On a slow winch, a slack turn of rope can climb over the drum's flange and wrap round the shaft. We need a fixed guard that stops this.

- Rope: 5 mm steel wire.
- Drum: two flanges of 340 mm diameter, 222.7 mm over their outer faces. A turbine winds it in at less than 1 rpm. It turns faster when it is wound in with the hand crank, and the other way when rope is pulled off by hand.
- Mounting: a 50.8 mm square steel cross tube, parallel to the drum's axis. Its front face is 237.6 mm behind the axis, and its middle is 136.5 mm below the axis.
- Load: only what a loose rope presses on it; no steady force.
- Surroundings: outdoors, with mud and wet grass coming in on the rope.
- Quantity: 100 a year.

A rope cannot pass a gap smaller than itself, so the guard only has to stand close to both rims. I give it a straight edge 172 mm from the drum's axis. That leaves 2 mm to the flanges, against a 5 mm rope. The welded drum must therefore run true within that gap.

A flat plate does it without a bend. Sloping down at 30°, it points from the drum's axis to the middle of the tube's face, where it is welded. It is 100.6 mm long and 232.7 mm wide, so it overlaps each flange by 5 mm.

3 mm S235 sheet is laser-cut and painted with the frame. Two windows of about 57 × 83 mm leave 22 mm bars all round and in the middle, and save some 0.2 kg of the 0.55.

The part in CadQuery (millimetres):

```python
"""Rope guard, drawn flat: the drum's axis is the y axis, +x runs down the 30 degree slope to the tube, and the underside is on z = 0."""

import math
import cadquery as cq

THIN = 3.04
MEDIUM = 6.35
TUBE = 50.8
HALF = TUBE / 2
BED_XS = (410, 610)
DRUM_X = 147
FLANGE_D, FLANGE_T = 340, MEDIUM
DRUM_W = 210
FLANGE_Y = DRUM_W / 2 + FLANGE_T
GUARD_SLOPE, GUARD_GAP, GUARD_OVER, GUARD_RIM = 30, 2, 5, 22

edge = FLANGE_D / 2 + GUARD_GAP
foot = (BED_XS[0] - HALF - DRUM_X) / math.cos(math.radians(GUARD_SLOPE)) - THIN * math.tan(math.radians(GUARD_SLOPE))
wide = 2 * (FLANGE_Y + GUARD_OVER)
middle = (edge + foot) / 2
window_y = (wide - GUARD_RIM) / 4

windows = (
    cq.Workplane("XY")
    .pushPoints([(middle, -window_y), (middle, window_y)])
    .rect(foot - edge - 2 * GUARD_RIM, (wide - 3 * GUARD_RIM) / 2)
    .extrude(THIN)
    .edges("|Z")
    .fillet(10)
)
guard = (
    cq.Workplane("XY")
    .center(middle, 0)
    .rect(foot - edge, wide)
    .extrude(THIN)
    .edges("|Z")
    .fillet(3)
    .cut(windows)
)

result = guard
```
